- Turns a breaker's closing shaft when the close button is pressed, and gives an interlock something to block while the poles are closed.
- Datum: the shaft's axis; y rearward, z up, lever at rest.
- Shaft end: 10 mm round with a 1 mm flat facing up. It must turn 17 degrees to release the closing spring.
- Button: pushes a 6 mm cross pin at y -12, z -25.2 rearward; stroke 8.
- Interlock: its hook catches a 6 mm pin at y 14, z 40.8.
- Return spring: pulls down on a 4 mm post at y 13, z 0.
- Rest stop: a fixed 4 mm post at y 6, z 14.
- Worst load: against the hook, a hard thumb push of 100 N on the button turns the lever with 2.52 N m (at 25.2 mm), and the closing coil adds 0.63 N m (35 N at 18 mm).
- Room along the shaft: 5.8, between frame and return spring.
- 600 a year, 10,000 operations.

Button, return spring and interlock all act across the shaft, on pins that stand out beside this lever, so it is a flat plate with an arm for each: 3 mm mild steel, laser cut, then broached and reamed, and zinc plated with its pins.

- **Button arm, downward:** turning 17 degrees moves its pin 7.9 mm rearward, which just uses the button's 8. A pin set lower would run out of stroke before the spring was released.
- **Spring arm, rearward:** 13 mm long, with a 4 mm hole for the post.
- **Interlock arm, upward:** it rises straight for 24 mm and then leans back to its pin. The straight part is 8 wide, so its rear edge rests on the stop post. An arm drawn straight to the pin would run through that post.

When the hook holds the lever, the interlock arm takes the button's 2.52 N m and the coil's 0.63 N m. Its 8 x 3 section sees at most 3150 / (3 x 8² / 6) = 98 MPa in bending, and mild steel yields at 235.

The bore has a flat that matches the shaft's, so the lever can go on at one angle only and can't slip round.

The model, in CadQuery:

```python
"""Closing lever, drawn about the shaft's axis: x is rearward and y up, where the datum has y and z."""

import math
import cadquery as cq

O = (0, 0)


def polar(centre, radius, angle):
    return centre[0] + radius * math.cos(math.radians(angle)), centre[1] + radius * math.sin(math.radians(angle))


def heading(a, b):
    return math.degrees(math.atan2(b[1] - a[1], b[0] - a[0]))


def rel(point, origin):
    return point[0] - origin[0], point[1] - origin[1]


CAM = (35, 175)
PIN_D = 10
LEVER_FLAT = 1
CLOSE_REACH = 63
CLOSE_ANGLE = 178
CLOSE = polar(CAM, CLOSE_REACH, CLOSE_ANGLE)
LEVER_T = 3
CLOSE_PUSH = (-40, 152)
BAR_PIN = (-14, 218)
POST_D = 4
POST = {"close": polar(CLOSE, 13, 0)}


def arm(start, end, half):
    """A straight, round-ended arm from start to end, on z = 0."""
    return (
        cq.Workplane("XY")
        .center((start[0] + end[0]) / 2, (start[1] + end[1]) / 2)
        .slot2D(math.dist(start, end) + 2 * half, 2 * half, heading(start, end))
        .extrude(LEVER_T)
    )


(post, pin, bar), elbow = (rel(point, CLOSE) for point in (POST["close"], CLOSE_PUSH, BAR_PIN)), (0, 24)

body = (
    cq.Workplane("XY")
    .circle(9)
    .extrude(LEVER_T)
    .union(arm(O, pin, 5.5))
    .union(arm(O, elbow, 4))
    .union(arm(O, post, 4.5))
    .union(arm(elbow, bar, 4))
    .union(cq.Workplane("XY").center(*bar).circle(6).extrude(LEVER_T))
)

# A round with one flat, which faces +y
flat_y = PIN_D / 2 - LEVER_FLAT
flat_x = math.sqrt((PIN_D / 2) ** 2 - flat_y**2)
bore = (
    cq.Workplane("XY")
    .moveTo(flat_x, flat_y)
    .threePointArc((0, -PIN_D / 2), (-flat_x, flat_y))
    .close()
    .extrude(LEVER_T)
)
pin_holes = cq.Workplane("XY").pushPoints([pin, bar]).circle(6 / 2).extrude(LEVER_T)
post_hole = cq.Workplane("XY").center(*post).circle(POST_D / 2).extrude(LEVER_T)

result = body.cut(bore).cut(pin_holes).cut(post_hole)
```
